Two of these a year face each other in a robot's gripper and hold an 18 mm dart shaft, each swivelling through 32 degrees about a line square to the dart while a spring returns it with up to 32 N mm. Measured from the dart's axis along that line, the inner ring of a 3 mm bearing begins at 17.5 mm, and a 2.9 mm tapping screw through it reaches in to 12 mm; a fixed 3.2 mm peg, 8.5 mm to one side, reaches in to 14 mm and must limit the swing. The spring has four coils of 0.7 mm wire, 7.5 mm in mean diameter, with an 8 mm leg to be held by the pad, and the peg's side and the direction of swing are reversed between the two jaws.

Since peg and swing are reversed from jaw to jaw, I give the pad both sets of features and make one shape for both. It is sintered in PA12 and measures 18 x 16 mm.

The dart lies in a square V, which centres it and touches it on two lines. The V's lips stop 5 mm from the axis, so 10 mm stays open between two closed pads. In the back, a well 3 mm deep with a 5.8 mm arbor holds the spring, and a 1.2 mm slot takes its leg at either end. Two wedge-shaped notches stop the peg at both ends of the 32 degrees. A 5.4 mm boss bears on the bearing's inner ring only, so the pad's back clears the outer one. The screw's tip ends 2 mm behind the V's floor.

CAD program (build123d, mm):

```python
"""Jaw pad. The dart lies along y in a square V. Of the two notches for the peg, and the two ends of the slot for the spring's leg, each jaw uses one."""

import math
from build123d import *

PILOT = {2.2: 1.7, 2.9: 2.3, 3.5: 2.8}  # pilot hole by tapping screw size
LEAD_IN = 0.5
DART_D = 18
IDLER_BOSS_D = 5.4
PAD = (18, 16)
PAD_LIP = 5
PAD_FLOOR = 10
PAD_BACK = 16
PAD_BOSS = 1.5
PAD_SWING = 32
PEG_D = 3.2
SPRING_WIRE = 0.7
SPRING_D = 7.5
SPRING_WELL, SPRING_ARBOR_D, SPRING_SLOT = (9.4, 3), 5.8, 1.2
ON_BASE = (Align.CENTER, Align.CENTER, Align.MIN)


def outline(points, r=0):
    with BuildSketch() as sketch:
        area = sum(a[0] * b[1] - a[1] * b[0] for a, b in zip(points, [*points[1:], points[0]]))
        Polygon(*(points if area > 0 else points[::-1]), align=None)
        if r:
            fillet(sketch.vertices(), r)
    return sketch.sketch


def pins(places, d, length):
    """Cylinders that stand on the places: bosses, or the tools of holes."""
    with BuildPart() as solid:
        with Locations(*places):
            Cylinder(d / 2, length, align=ON_BASE)
    return solid.part


half, apex, peg = PAD[0] / 2, DART_D / math.sqrt(2), PEG_D / 2
side = [(apex - PAD_FLOOR, PAD_FLOOR), (apex - PAD_LIP, PAD_LIP), (half, PAD_LIP), (half, PAD_BACK)]
notch = [(PEG_D, peg), (PAD[0], peg), *[tuple(Vector(x, -peg).rotate(Axis.Z, -PAD_SWING))[:2] for x in (PAD[0], PEG_D)]]
with BuildPart() as pad:
    with BuildSketch(Plane.XZ):
        add(outline(side + [(-x, z) for x, z in side[::-1]]))
    extrude(amount=PAD[1] / 2, both=True)
    with BuildSketch(Plane.XY.offset(PAD_BACK)):
        for s in (-1, 1):
            add(outline([(s * x, y) for x, y in notch]))
        Circle(SPRING_WELL[0] / 2)
        with Locations((0, (SPRING_D + SPRING_WIRE - SPRING_SLOT) / 2)):
            Rectangle(PAD[0], SPRING_SLOT)
    extrude(amount=-SPRING_WELL[1], mode=Mode.SUBTRACT)
    add(pins([(0, 0, PAD_BACK - SPRING_WELL[1])], SPRING_ARBOR_D, SPRING_WELL[1] + PAD_BOSS - LEAD_IN))
    add(pins([(0, 0, PAD_BACK)], IDLER_BOSS_D, PAD_BOSS))
    Hole(PILOT[2.9] / 2)

result = pad.part
```
